This is the hollow link between a robot's elbow and wrist. The datum is the centre of the elbow-side adapter's face, x towards the wrist, with angles from the sideways axis.

The adapter is 164 mm across, with a 127.9 mm spigot 4 mm high, twelve M8 threads on a 144 mm circle from 15° on, and a 6 mm pin at 72 mm radius, 0°. The wrist's face is at x 574. It is 126 mm across, with twelve M8 threads on a 106 mm circle, in threes 17° apart about 45°, 135°, 225° and 315°, and a pin at 53 mm radius, 0°. An 84 mm flange on the wrist reaches 8 mm back into the link, and the heads of its four M5 screws, on a 73 mm circle, stand 5 mm further back. Drive couplings 42 mm across spin along the axis.

Bending reaches 1.8 kN m at the adapter and 0.8 kN m at the wrist, with acceleration. Every kilogram counts at the shoulder. Customers also want to fix valves on top. We have our own foundry and need 1,200 a year.

A light hollow link with a flange at each end, 1,200 times a year, suits a cored sand casting in A356. The tube is about 122 × 104 mm with 8 mm walls. Both end faces and their pilots are machined.

The wrist's screws can only enter from behind, and their circle lies within the tube's width. So four scoops are cast into the tube's end, with ribs between them, and the keys reach in there. The scoops make the weakest section. It still contains a ring 87 mm across outside and 72 inside, with a section modulus of 34,000 mm³. The moment there is about 0.96 kN m, which gives 28 MPa.

The flange is 16 mm thick at the adapter and 23 mm at the wrist. Screw seats on their backs are cut from behind by a disc cutter. An 84 mm bore, 16 mm deep, takes the wrist's inner flange and its screw heads, which reach 13 mm in. On top, two cast pads have three M6 threads each for the customer's valves.

The part in CadQuery (millimetres):

```python
"""Forearm. The datum, the centre of the adapter's face, lies at x = 292 here; y is to the left, z up."""

import math
import cadquery as cq


def polar(radius, angle, centre=(0, 0)):
    return centre[0] + radius * math.cos(math.radians(angle)), centre[1] + radius * math.sin(math.radians(angle))


def grid(us, vs):
    return [(u, v) for u in us for v in vs]


DRAFT = 1.2
STOCK = 3
LEAD_IN = 0.5
DISC_MILL = 60
ROOT_DOWEL = (72, 0)
WRIST_DOWEL = (53, 0)
DOWEL_D = 6
DOWEL_LENGTH = 14

ROOT_X = 292
ROOT_SEAT = 308
ROOT_D = 164
NECK_SEAT = 843
WRIST_X = 866
WRIST_D = 126
ROOT_ANGLES = [15 + 30 * k for k in range(12)]
ROOT_SPOTS = [polar(72, angle) for angle in ROOT_ANGLES]
WRIST_SPOTS = [polar(53, 45 + 90 * k + 17 * j) for k in range(4) for j in (-1, 0, 1)]
FOREARM_ROWS = [(306, 61, 61, 59), (370, 60, 54, 46), (440, 61, 52, 40), (735, 60, 51, 38), (775, 56, 51, 44), (845, 55, 55, 46)]  # x, half width, half height, corner
FOREARM_WALL, FOREARM_PADS, PAD_TOP = 8, (380, 720), 61
BACK_STOCK, BACK_CHAMFER = 1.5, 2  # cast on the flanges' backs; facing the screws' seats leaves a broken edge


def across(x):
    """A workplane square to x, with y and z as its axes."""
    return cq.Workplane("YZ", origin=(x, 0, 0))


def clocking_hole(x, spot, inward):
    """Where a pilot centres the joint, the dowel's free end has a little play."""
    return across(x).center(*spot).circle((DOWEL_D + 0.3) / 2).extrude(inward * (DOWEL_LENGTH / 2 + 1.5))


def fitted_bore(face, floor, d, inward):
    """A bore with a chamfered mouth."""
    r = d / 2
    return (
        cq.Workplane("XY")
        .polyline([(face, 0), (face, r + LEAD_IN), (face + inward * LEAD_IN, r), (floor, r), (floor, 0)])
        .close()
        .revolve(360, (0, 0, 0), (1, 0, 0))
    )


def sections(rows, wall=0):
    """Rounded sections across x, drafted from z = 0, from rows of (x, half width, half height, corner radius)."""
    lean = math.radians(DRAFT)
    wires = []
    for x, w, h, r in rows:
        w, h, r = w - wall / math.cos(lean), h - wall, r - wall
        u, v = w - r / math.cos(lean) - (h - r) * math.tan(lean), h - r  # centre of the corner
        su, sv = polar(r, DRAFT, (u, v))
        mu, mv = polar(r, 45 + DRAFT / 2, (u, v))
        wires.append(
            across(x)
            .moveTo(w, 0)
            .lineTo(su, sv)
            .threePointArc((mu, mv), (u, h))
            .lineTo(-u, h)
            .threePointArc((-mu, mv), (-su, sv))
            .lineTo(-w, 0)
            .lineTo(-su, -sv)
            .threePointArc((-mu, -mv), (-u, -h))
            .lineTo(u, -h)
            .threePointArc((mu, -mv), (su, -sv))
            .close()
            .val()
        )
    return wires


def forearm_skin():
    skin = cq.Workplane(obj=cq.Solid.makeLoft(sections(FOREARM_ROWS), True))

    # scoops for the wrist's screws, with ribs between them
    scoop = (
        cq.Workplane("XZ", origin=(0, 50, 0))
        .polyline([(735, 75), (772, 43.5), (850, 43.5), (850, 75)])
        .close()
        .extrude(100)
        .faces("<Z")
        .edges("<X")
        .fillet(30)
    )
    for k in range(4):
        skin = skin.cut(scoop.rotate((0, 0, 0), (1, 0, 0), 45 + 90 * k))

    root = across(ROOT_X).circle(ROOT_D / 2).extrude(ROOT_SEAT + BACK_STOCK - ROOT_X)
    skin = skin.union(root.faces(">X").edges().chamfer(BACK_CHAMFER))
    wrist = across(WRIST_X).circle(WRIST_D / 2).extrude(NECK_SEAT - BACK_STOCK - WRIST_X)
    skin = skin.union(wrist.faces("<X").edges().chamfer(BACK_CHAMFER))

    # the root's fillet, in which the facing ends
    skin = skin.union(
        cq.Workplane(
            obj=cq.Solid.makeCone(
                67,
                67 - 5 * math.tan(math.radians(55)),
                5,
                cq.Vector(ROOT_SEAT + BACK_STOCK, 0, 0),
                cq.Vector(1, 0, 0),
            )
        )
    )

    for x in FOREARM_PADS:  # pads for the user's equipment
        pad = (
            cq.Workplane("XY", origin=(x, 0, 40))
            .slot2D(52 + 24, 24, 90)
            .extrude(PAD_TOP - 40, taper=5)
            .faces(">Z")
            .edges()
            .fillet(2)
        )
        skin = skin.union(pad)
    return skin


def forearm_room():
    rows = [(ROOT_X - 50, 56, 56, 55), (320, 56, 56, 55), *FOREARM_ROWS[1:3], (720, 60, 51, 38), (765, 44, 42, 41),
        (WRIST_X + 50, 44, 42, 41)]
    return cq.Workplane(obj=cq.Solid.makeLoft(sections(rows, FOREARM_WALL), True))


piece = forearm_skin().cut(forearm_room())

# root: pilot bore, screws' seats, screws and dowel
root_corner = (94.5 - DISC_MILL / 2) / math.cos(math.radians(15))
root_facing = (
    across(ROOT_SEAT)
    .circle(ROOT_D / 2 + 8)
    .polyline([polar(root_corner, angle + 15) for angle in ROOT_ANGLES])  # a flat faces each screw
    .close()
    .extrude(STOCK + 1)
)
piece = (
    piece.cut(fitted_bore(ROOT_X, ROOT_X + 6, 128, 1))
    .cut(root_facing)
    .cut(across(ROOT_X).pushPoints(ROOT_SPOTS).circle(9 / 2).extrude(ROOT_SEAT - ROOT_X))
    .cut(clocking_hole(ROOT_X, ROOT_DOWEL, 1))
)

# wrist: the same
past_scoops, past_ribs = 74 - DISC_MILL / 2, 85.5 - DISC_MILL / 2
a, b = past_ribs, past_scoops * math.sqrt(2) - past_ribs
wrist_facing = (
    across(NECK_SEAT)
    .circle(WRIST_D / 2 + 8)
    .polyline([(a, b), (b, a), (-b, a), (-a, b), (-a, -b), (-b, -a), (b, -a), (a, -b)])
    .close()
    .extrude(-(STOCK + 1))
)
piece = (
    piece.cut(fitted_bore(WRIST_X, WRIST_X - 16, 84, -1))
    .cut(wrist_facing)
    .cut(across(WRIST_X).pushPoints(WRIST_SPOTS).circle(9 / 2).extrude(NECK_SEAT - WRIST_X))
    .cut(clocking_hole(WRIST_X, WRIST_DOWEL, -1))
)

# M6 threads in the pads, 10 deep, with their core holes
result = (
    piece.copyWorkplane(cq.Workplane("XY", origin=(0, 0, PAD_TOP)))
    .pushPoints(grid(FOREARM_PADS, (-25, 0, 25)))
    .cboreHole(5, 6, 10, 12)
)
```
